A drone's liquid tank hangs between its legs, and on each side one level member runs from front leg to rear leg to carry it. That member is yours.

From its middle, the sockets at the legs have floors 80.8 mm away, fore and aft, with 20.2 mm bores. An M5 screw comes through each floor on the axis, reaches 11 mm in and must draw the joint tight. The tank's bracket lies against the underside and is held by two upright M5 bolts, 28 mm each side of the middle, with their heads on top.

A hard landing with a full tank and the battery on it puts 283 N on each member, shared by the two bolts. It gets splashed with crop chemicals. We make 1,200 a year and would like few separate pieces.

The sockets fix a 20 mm round, 161.6 mm long. The open question is tube or solid bar.

Strength doesn't decide it. Each bolt brings 142 N at 53 mm from the nearer socket's floor, or 7.5 N m. On a solid bar with a 5.5 mm upright hole that is about 18 MPa, and a tube would also hold.

I choose solid 6061-T6 for its joints. The M5 threads are cut straight into the ends, 15 mm deep, which takes the screws' 11 mm with room to spare. A tube would need a bonded insert at each end. The bracket's bolts can also be tightened across the bar without crushing it. The price is weight: 133 g, where a tube with a 2 mm wall would weigh about 50 g before its inserts.

The bar is sawn, drilled and tapped, then anodised with the threads masked.

The part in CadQuery (millimetres):

```python
"""Side bar. Solid, so that the bracket's bolts don't crush it and the sockets' screws go straight into its ends. z runs along it from one end; x points up."""

import math
import cadquery as cq

CLEAR = {3: 3.4, 4: 4.5, 5: 5.5}  # clearance holes
PITCH = {3: 0.5, 4: 0.7, 5: 0.8, 8: 1.25}
GEAR_D = 20
LEG_FOOT_Y = 138
LEG_RAKE = 7
BAR_AT = 330
TEE_FLOOR = 17
BAR_THREAD = 15
BAR_Y = LEG_FOOT_Y - math.sin(math.radians(LEG_RAKE)) * BAR_AT
BAR_L = 2 * (BAR_Y - TEE_FLOOR)
HANGER_BOLT_Y = 28
SIDES = (-1, 1)


def tan(angle):
    return math.tan(math.radians(angle))


def drilled(d, depth, tap, tap_depth):
    """What a 118 degree drill, and a tap after it, take away below z = 0; depth is to the drill's point."""
    full = depth - d / 2 / tan(59)
    points = [(0, 0), (tap / 2, 0), (tap / 2, -tap_depth), (d / 2, -tap_depth), (d / 2, -full), (0, -depth)]
    return cq.Workplane("XZ").polyline(points).close().revolve(360, (0, 0), (0, 1))


def tapped(m, length):
    """A blind tapped hole with room for the chips."""
    return drilled(m - PITCH[m], length + 3, m, length)


BAR_HOLES = [(0, BAR_L / 2 + s * HANGER_BOLT_Y) for s in SIDES]

end_hole = tapped(5, BAR_THREAD)
bolt_holes = cq.Workplane("YZ").pushPoints(BAR_HOLES).circle(CLEAR[5] / 2).extrude(GEAR_D, both=True)

result = (
    cq.Workplane("XY")
    .circle(GEAR_D / 2)
    .extrude(BAR_L)
    .cut(end_hole.translate((0, 0, BAR_L)))
    .cut(end_hole.mirror("XY"))
    .cut(bolt_holes)
)
```
